Until the installer fits a cable gland, each of the two cable entries of a motor's terminal box is closed by a plug, and an unused entry may stay closed for good. The entry is an M50 × 1.5 thread, 13 mm long, square to a flat machined iron face; the two lie 110 mm apart, and a bought O-ring of 50 mm bore and 2 mm cord seals on that face against water jets. It is turned by an adjustable spanner, has to stand sun, oil and warmth from the motor, and 8,000 are used a year.

No load but the O-ring's push acts here, so a moulded plug will do. PA6-GF30 stands oil and warmth, and the glass keeps the thread from creeping loose. Sun would chalk and embrittle the skin of the plain grade, so the plug needs a UV-stabilised one.

The hexagon is 58 mm across flats and 6 mm high. Its underside seats hard on the iron, so the groove depth sets the seal and not the fitter's arm: 1.5 mm for a 2 mm cord, a squeeze of a quarter. The groove is 2.7 mm wide and leaves the rubber room to spread. Outside it only 1.3 mm of seat remains at the middle of each flat, so the plug wants a modest torque.

The thread is 13 mm long and uses the whole entry. The body is hollow from behind, with a 3.5 mm crown and a skirt of 3 to 3.5 mm before the thread's depth. Such even walls keep the thread round. The hexagon's rim, 6 mm high, is thicker and may sink a little.

The model, in OpenSCAD:

```openscad
// Entry plug.

$fn = 96;

DRAFT = 2;
ENTRY_D = 50;
PLUG_FLATS = 58;
PLUG_HEAD = 6;
PLUG_LENGTH = 13;
PLUG_GROOVE = [55.4, 1.5];  // outside diameter, depth

HEAD_ROUND = 2;
BORE_ROUND = 1.5;
eps = 0.01;

r = ENTRY_D / 2;

// Hexagonal head with rounded corners, drafted towards the top.
module head() {
    corner = (PLUG_FLATS / 2 - HEAD_ROUND) / cos(30);
    hull()
        for (a = [0:60:300])
            rotate([0, 0, a])
                translate([corner, 0, 0])
                    cylinder(r1 = HEAD_ROUND, r2 = HEAD_ROUND - PLUG_HEAD * tan(DRAFT), h = PLUG_HEAD);
}

// Tapered hollow, open at the bottom and rounded at its ceiling.
module hollow() {
    top = PLUG_HEAD - 3.5;
    slope = 0.5 / (top + PLUG_LENGTH);
    wall = r - 3.5 + slope * BORE_ROUND;  // wall radius at the height of the rounding's centre
    rotate_extrude()
        hull() {
            polygon([
                [0, -PLUG_LENGTH - eps],
                [r - 3, -PLUG_LENGTH - eps],
                [r - 3, -PLUG_LENGTH],
                [0, top]
            ]);
            translate([wall - BORE_ROUND / cos(atan(slope)), top - BORE_ROUND])
                circle(BORE_ROUND);
        }
}

difference() {
    union() {
        difference() {
            head();
            // the head seats with its O-ring squeezed by a quarter
            translate([0, 0, -eps])
                cylinder(d = PLUG_GROOVE[0], h = PLUG_GROOVE[1] + eps);
        }
        translate([0, 0, -PLUG_LENGTH])
            cylinder(r = r, h = PLUG_LENGTH + PLUG_GROOVE[1] + eps);
    }
    hollow();
}
```
